- Plain bearing for a hand-adjusted slide that sets a welding gun's distance from the work.
- It runs on a ground, hardened 10 mm rod.
- It is pressed into a 14 mm bore in an aluminium slider 60 mm long. Each of two bores takes one bush from either end.
- The middle 10 mm of the bore must stay free for a lock screw that presses on the rod.
- Load: about 100 N across the bush, from the overhanging gun.
- Motion: a few millimetres at a time, by hand.
- Dust and some heat; oiled only now and then.
- 400 a year.

Slow movement, dust and little oil suit phosphor bronze on a hardened rod. The bush is turned and bored in one chucking, so inside and outside are concentric.

It is 20 mm long. Two in a 60 mm bore leave 20 mm free in the middle for the lock screw, and the load spreads to 100 / (10 x 20) = 0.5 MPa.

The outside is 14.055 mm, for a press fit. Pressing closes the bore by about 0.03 mm, so I make it 10.08 mm and expect 0.05 mm of running play on the rod.

The end that enters the slider first has a 0.5 mm lead-in on the outside. The other end has one in the bore, to guide the rod. There is no flange: the load is across the bush, and the press fit holds it endways.

The model, in OpenSCAD:

```openscad
// Cross bush.

$fn = 96;

LEAD_IN = 0.5;
PRESS = 0.055;
BUSH_PLAY = 0.08;  // a bush's bore closes by 0.03 as it is pressed in
BUSH_L = 20;
CROSS_ROD_D = 10;
CROSS_BUSH_D = 14;

bore = CROSS_ROD_D + BUSH_PLAY;
d = CROSS_BUSH_D + PRESS;
length = BUSH_L;

module ring() {
    rotate_extrude()
        polygon([
            [bore / 2, LEAD_IN],
            [bore / 2 + LEAD_IN, 0],
            [d / 2, 0],
            [d / 2, length - LEAD_IN],
            [d / 2 - LEAD_IN, length],
            [bore / 2 + 0.3, length],
            [bore / 2, length - 0.3]
        ]);
}

ring();
```
